A circuit breaker's case has a mouth at each terminal, and this piece fills it so that a 12 mm finger cannot touch 400 V parts. Measured forward from the rail face, the mouth runs from 12.8 to 39.5 mm; it is 15 mm wide between the side walls, in a 1.4 mm case wall, and a notch 8.6 mm wide extends it back to 9 mm. Only 1.8 mm inside that wall, centred 14.5 mm forward, ends a live copper strap 1.5 mm thick and 8 mm wide. A cable up to 6.6 mm across enters in front of the strap and a busbar pin 4 mm wide and 1.5 mm thick behind it. The yearly need is 2,000,000.

Cable and pin must pass where a finger may not, so the shroud is a flat plate with a round hole for the cable and a slot for the pin, which runs out at the rear edge over the case's notch. It is moulded in flame-retardant PA6-GF30 and opens through its thickness, with no side cores.

The plate is 14.7 mm wide and 1.5 mm thick, and reaches 1.3 mm past the mouth at front and rear, so the case wall holds it in. A 0.8 mm step on top stands in the mouth, 0.15 mm from its rear edge, and stops the plate from sliding back; the case's front wall stops it from sliding forward.

The cable hole is 7 mm across and centred 18.6 mm forward of the rail face. The pin slot is 4.4 mm wide and runs from 13.9 mm forward to the plate's rear edge. The 1.2 mm web between them covers the strap's end but for 0.15 mm at front and rear. A round 12 mm fingertip dips about 1.1 mm into the 7 mm hole, less than the plate and step together.

The jointed test finger for IP20 has a slimmer tip, rounded to a radius of 4 mm across its width and 2 mm across its thickness. Into a single opening 8.6 mm wide it dips over 4 mm and touches the strap, which ends at most 2.6 mm below the step's top, so cable and pin have an opening each. The tip dips 4 - √(4² - 3.5²) = 2.1 mm into the cable hole, less than the 2.3 mm of plate and step. With its width across the pin slot it dips 4 - √(4² - 2.2²) = 0.7 mm, less than the plate's 1.5 mm; with its width along the slot, over the 4.9 mm to the notch's rear end, it dips under 1 mm. This slimmer tip is still to be tested on the shroud.

CAD program (OpenSCAD, mm):

```openscad
// Terminal shroud. Lies flat: X across the pole, Y back to the rail face.

$fn = 96;

PITCH = 17.5;
SIDE = 1.25;
DRAFT = 0.6;
OUTSIDE = -PITCH / 2;
FLOOR = OUTSIDE + SIDE;
STRAP_AT = -14.5;
MOUTH = [-39.5, -12.8];
CABLE_HOLE = 7;
PIN_SLOT = 4.4;
WEB = 1.2;  // between hole and slot, over the strap's end
eps = 0.01;

w = -FLOOR - 0.15;

// Raises a rectangle from one level of Z to another, narrowing by the draft.
// The span is [x from, x to, y from, y to].
module rise(span, start, end) {
    size = [span[1] - span[0], span[3] - span[2]];
    inset = (end - start) * tan(DRAFT);
    translate([(span[0] + span[1]) / 2, (span[2] + span[3]) / 2, start])
        linear_extrude(height = end - start,
                       scale = [1 - 2 * inset / size[0], 1 - 2 * inset / size[1]])
            square(size, center = true);
}

// A hole for the cable and a slot for the busbar pin, each too small for the
// test finger's tip to reach the strap. The slot runs out at the rear edge.
module openings() {
    translate([0, STRAP_AT - (WEB + CABLE_HOLE) / 2])
        circle(d = CABLE_HOLE);
    translate([-PIN_SLOT / 2, STRAP_AT + WEB / 2])
        square([PIN_SLOT, 4]);
}

difference() {
    union() {
        rise([-w, w, MOUTH[0] - 1.3, MOUTH[1] + 1.3], 0, 1.5);
        rise([-w, w, MOUTH[0] + 2, MOUTH[1] - 0.15], 1.5, 2.3);
    }
    translate([0, 0, -eps])
        linear_extrude(height = 2.3 + 2 * eps)
            openings();
}
```
